This part closes the back of the motor housing in a wrist or neck drive, and carries the rotor's rear bearing and a circuit board. From the housing's rear face (48 mm outside, 38 mm bore, four M2 threads on a 43 mm circle at 45° and every 90°), the 10 × 15 × 4 mm bearing's rear face lies 1.5 mm behind, the stator (25 mm bore) ends 1.5 mm ahead and the rotor's hub 4 mm ahead, while a 14 mm magnet ring on the shaft turns 2.8 to 4.1 mm behind. The board's front face lies 6 mm behind, on two M2 screws at 15 mm radius, at 90° and 270°, three 1 mm motor pins pass to it at 15.5 mm radius, at 38°, 52° and 66°, and a rear cover of 38 mm bore shares the housing's four screws; 300 are needed a year. All angles run anticlockwise, seen from the motor's side.

The shield must centre three things at once: bearing, housing and cover. I turn it from 7075, with a 1.5 mm flange clamped between housing and cover, and a 37.96 mm spigot, 1 mm high, on each face to fit their 38 mm bores.

The bearing sits in an 18 mm boss that reaches forward inside the stator and ends 1.5 mm short of the rotor's hub. A lip of 13 mm bore stops the bearing from behind.

The board needs support 4.5 mm behind the flange. A full-height rear boss with the lip's bore would foul the 14 mm magnet ring, so the rear is milled down to the spigot, which ends 0.3 mm short of the ring. Two 4.5 mm posts are left standing and tapped M2. The motor pins pass through 2.4 mm holes, with 0.7 mm of air all round.

CAD program (build123d, mm):

```python
"""Small end shield. The housing's rear face is z = -36.5, and the motor lies toward +Z."""

import math
from types import SimpleNamespace
from build123d import *

SLIP = 0.04
RUN = 0.5  # between faces that turn on each other
CLEAR = {2: 2.4, 2.5: 2.9, 3: 3.4, 4: 4.5, 5: 5.5}  # ISO 273, medium


def drive_sizes(**given):
    """A drive's sizes and the planes that follow from them. The output face is z = 0, and the drive lies below it."""
    s = SimpleNamespace(**given)
    s.cap_z = -s.nose
    s.front_z = s.cap_z - s.cap
    s.gear_z = s.front_z - s.rollers[2]
    s.wall_z = s.gear_z - s.gear
    s.motor_z = s.wall_z - s.wall
    s.stator_z = s.motor_z - RUN
    s.back_z = s.stator_z - s.stator[2] - RUN - SPIGOT
    s.cover_z = s.back_z - SHIELD
    s.board_z = s.cover_z - POST
    s.magnet_z = s.stator_z - (s.stator[2] - s.rotor[2]) / 2
    s.bearing_z = (s.wall_z - LIP - ROTOR_BEARING_WIDTH, s.cover_z)
    s.seat_d, s.gear_d = s.bearing[1] - 0.01, s.rollers[1] - 0.01  # N7 and K7 bearing seats
    s.race = (s.rollers[0] + s.rollers[1]) / 2
    s.carrier_z = (s.front_z + s.gear_z) / 2
    s.mount_d = s.d + 2
    s.board_d = s.room - 2
    s.post_r = s.board_d / 2 - 3
    s.phase_r = s.room / 2 - 3.5
    return s


SHIELD = 1.5
SPIGOT = 1
LIP = 0.8
POST = 4.5
POST_D = 4.5
ROTOR_BEARING_WIDTH = 4  # 67 series
COVER_ANGLES, POST_ANGLES, PHASE_ANGLE = (45, 135, 225, 315), (90, 270), 52
SMALL = drive_sizes(
    name="Small", d=48, length=52, nose=4.5, cap=1.5, gear=9.5, wall=3, boss=35, flange=28, seal=(28, 32.5, 3), pilot=11,
    rollers=(25, 36, 5), stator=(25, 38, 11), rotor=(19, 24, 6), bearing=(10, 15), tube=(4, 5), shank=7.5, sun=8, ring=32, ratio=25,
    out=(3, 19, 4), mount=(2, 42, 4), cover=(2, 43), dowel=2.5, plate=5, under=3, room=38, window=11, plug="GH", phase_step=14, rated=2.5, peak=7, speed=570)
ADD = Mode.ADD
CUT = Mode.SUBTRACT
WAY = {"x": (1, 0, 0), "y": (0, 1, 0), "z": (0, 0, 1)}


def across(axis, at):
    return {"x": Plane.YZ.offset(at), "y": Plane.XZ.offset(-at), "z": Plane.XY.offset(at)}[axis]


def polar(r, angles, centre=(0, 0)):
    return [(centre[0] + r * math.cos(math.radians(a)), centre[1] + r * math.sin(math.radians(a))) for a in angles]


def outline(plane, corners):
    """A polygon; a third number rounds its corner."""
    with BuildSketch(plane) as shape:
        Polygon(*[c[:2] for c in corners], align=None)
        for u, v, r in (c for c in corners if len(c) > 2):
            fillet(shape.vertices().sort_by_distance((u, v, 0))[0], r)
    return shape.sketch


def disc(axis, a, b, d, spots=((0, 0),), mode=ADD):
    with BuildSketch(across(axis, min(a, b))) as shape:
        with Locations(*spots):
            Circle(d / 2)
    return extrude(shape.sketch, abs(b - a), dir=WAY[axis], mode=mode)


def bore(axis, a, b, d, spots=((0, 0),)):
    disc(axis, a, b, d, spots, CUT)


def chamfered(profile):
    """The (radius, z) corners of a turned profile that is given as (diameter, z), with a chamfer where a third number stands."""
    corners, out = [Vector(c[0] / 2, c[1]) for c in profile], []
    for k, (c, given) in enumerate(zip(corners, profile)):
        beside = (corners[k - 1], corners[(k + 1) % len(corners)])
        out += [c + (n - c).normalized() * given[2] for n in beside] if len(given) > 2 else [c]
    return [(c.X, c.Y) for c in out]


def turned(profile, mode=ADD, at=Plane.XY):
    return revolve(outline(Plane(at.origin, at.x_dir, -at.y_dir), chamfered(profile)), Axis(at.origin, at.z_dir), mode=mode)


def cover_holes(s):
    return polar(s.cover[1] / 2, COVER_ANGLES)


def post_spots(s):
    return polar(s.post_r, POST_ANGLES)


def phase_spots(s):
    return polar(s.phase_r, (PHASE_ANGLE - s.phase_step, PHASE_ANGLE, PHASE_ANGLE + s.phase_step))


def shield_profile(s):
    """As turned; the rear boss is then milled down to a spigot and two posts."""
    boss, nose = s.bearing[1] + 3, s.cover_z + ROTOR_BEARING_WIDTH
    return [(s.seat_d, nose, 0.3), (boss, nose), (boss, s.back_z + SPIGOT), (s.stator[1] - SLIP, s.back_z + SPIGOT, 0.3), (s.stator[1] - SLIP, s.back_z), (s.d, s.back_z), (s.d, s.cover_z),
            (s.room - SLIP, s.cover_z), (s.room - SLIP, s.board_z), (s.bearing[1] - 2, s.board_z), (s.bearing[1] - 2, s.cover_z), (s.seat_d, s.cover_z)]


s = SMALL

with BuildPart() as part:
    turned(shield_profile(s))
    bore("z", s.cover_z - SPIGOT, s.board_z, s.d)
    disc("z", s.cover_z - SPIGOT, s.board_z, POST_D, post_spots(s))
    bore("z", s.motor_z, s.board_z, 2, post_spots(s))
    bore("z", s.motor_z, s.board_z, CLEAR[s.cover[0]], cover_holes(s) + phase_spots(s))

result = part.part
```
